- Three electric leads, two of 7 mm and one of 5 mm, hang in a loop from a mower's chassis to its engine, which moves 90 mm up and down. This part holds them on the engine's side, so that their plugs aren't pulled.
- Datum: x from the centre line, y rearward, with the engine's crankshaft at y -80, z up from the ground; mm.
- It is carried by the engine's steel pedestal: a flat upright face at x 120, from z 210 to 252. The pedestal's top is at z 262.
- The leads pass along y at x 150, y 60, z 290, in a rubber grommet made for a 35 mm hole in a 3 mm panel.
- Load: the weight of the leads, with engine vibration at 47.5 Hz.
- Hot, oily and dusty. 500 a year.

The grommet settles the thickness: 3.04 mm plate suits its groove. The load is only the leads' weight, so one flat piece of laser-cut S235, welded edge-on to the pedestal, is enough. It needs no bend and no screws that could shake loose.

The 35 mm hole lies higher than the pedestal's top, so the plate starts low, at z 215, and is welded along the flat face up to about z 252. From there it rises to z 316.5. At least 9 mm of steel lies between the hole and the plate's free edges, and 12.5 mm between it and the line of the pedestal's face.

The lower outer edge slopes back to the weld, which removes metal that would carry nothing. The outer and upper corners have 20 mm radii, so a lead that swings against them meets no sharp point.

The grommet alone carries the leads but doesn't grip them: together they are about 14 mm thick and its bore is 28 mm, so they could slide through and pull at their plugs. The plate therefore has two 6 mm holes below the grommet, at x 140 and x 160, z 264, for a heat-resistant cable tie 4.8 mm wide that straps the leads down onto the grommet. Between each of them and the grommet's hole, 7.4 mm of steel is left.

CAD program (FreeCAD, mm):

```python
"""Lead eye. x and z are the mower's; the middle of the plate's thickness is drawn at y = 0, and stands at y 60 in the mower."""

import FreeCAD as App
import Part
from FreeCAD import Vector

SHEET = 3.04
DECK_Z = 200
PEDESTAL_X = 120
LEAD_EYE = Vector(150, 60, 290)  # holds the engine's leads on the deck
GROMMET_HOLE = 35
TIE_HOLE, TIE_AT = 6, (10, -26)  # two holes for the cable tie that grips the leads; x to either side and z, from the grommet's middle


def outline(corners, radius):
    """A plate of the sheet's thickness about y = 0; radius rounds the corners of a dict {index: radius}."""
    points = [Vector(x, -SHEET / 2, z) for x, z in corners]
    plate = Part.Face(Part.makePolygon(points + points[:1])).extrude(Vector(0, SHEET, 0))
    for k, r in radius.items():
        middle = Vector(corners[k][0], 0, corners[k][1])
        plate = plate.makeFillet(r, [e for e in plate.Edges if e.CenterOfMass.distanceToPoint(middle) < 0.01])
    return plate


def holes(d, *spots):
    return [Part.makeCylinder(d / 2, SHEET + 2, Vector(x, -SHEET / 2 - 1, z), Vector(0, 1, 0)) for x, z in spots]


def make_lead_eye():
    x, z, r = LEAD_EYE.x, LEAD_EYE.z, GROMMET_HOLE / 2 + 9
    eye = outline([(PEDESTAL_X, DECK_Z + 15), (PEDESTAL_X + 15, DECK_Z + 15), (x + r, z - r), (x + r, z + r), (PEDESTAL_X, z + r)], radius={1: 6, 2: 20, 3: 20, 4: 20})
    eye = eye.cut(holes(GROMMET_HOLE, (x, z)) + holes(TIE_HOLE, *[(x + s * TIE_AT[0], z + TIE_AT[1]) for s in (1, -1)]))
    return eye


result = make_lead_eye()
Part.show(result)
```
